Helium has to enter a small chamber in a sliding piston as a narrow stream, to flush out air before a sample is passed on. This insert forms the stream.

Measured outward from the piston's axis: the chamber's wall is at 5.5 mm, a 1.5 mm duct leads out to 6.8 mm, and from there a milled seat, 4 mm in diameter, opens at the piston's surface at 9.9 mm. The insert goes in from outside. The piston is of 303 stainless and slides in a close bore, so nothing may stand out.

Flow is 100 mL/min at 0.1 bar; the stream should reach about 2 m/s. Later in the stroke the chamber fills suddenly with gas at 2.5 bar, which can push outward on the insert with up to about 3 N. No adhesive vapour may get into the gas. Make 300 a year.

The flow fixes the hole: 100 mL/min through a 1 mm bore is 1.67 mL/s over 0.785 mm², or 2.1 m/s. Through the 1.5 mm duct alone it would be under 1 m/s.

The insert is 2.5 mm long. Seated on the step at 6.8 mm, it ends at 9.3 mm, 0.6 mm below the piston's surface, so it cannot touch the bore.

As glue is ruled out, it is a press fit. The outside is 4.019 to 4.027 mm (s6), modelled at 4.023 mm, and I ask the piston's designer to hold the milled seat to 4.000 to 4.012 mm (H7); a 0.3 mm chamfer at the inner end starts it straight. The 3 N of gas load is small beside such a fit. A seat milled less closely would need some 0.05 mm of interference, and that is too much: it is 1.25% of the diameter, where 303 yields at 0.1 to 0.2%, and stainless pressed so hard into stainless may seize before it reaches the step. With s6 in H7 the least interference, 0.007 mm, still holds some 400 N. The greatest, 0.027 mm, is 0.7% and so still yields the metal, as firm press fits do at this size; 303 is ductile and bears it, and the insert goes in with about half of that 0.05 mm. It goes in with a drop of oil, which is washed out afterwards. In 303 stainless it is turned, drilled and parted off the bar.

The part in CadQuery (millimetres):

```python
"""Purge jet. Its origin is on the seat's step, 6.8 mm from the piston's axis; z points outward."""

import cadquery as cq

EDGE = 0.3  # broken edge and lead-in
JET_PRESS = 0.023  # middle of s6, 4.019 to 4.027; the piston's seat must be held to H7
JET_D = 4
JET_L = 2.5
JET_BORE = 1


def section(points):
    """Half section of a turned piece, as (radius, z)."""
    return cq.Workplane("XZ").polyline(points).close()


JET_FIT = JET_D + JET_PRESS
JET = [(JET_BORE / 2, 0), (JET_FIT / 2 - EDGE, 0), (JET_FIT / 2, EDGE), (JET_FIT / 2, JET_L), (JET_BORE / 2, JET_L)]

jet = section(JET).revolve(360, (0, 0, 0), (0, 1, 0))

result = jet
```
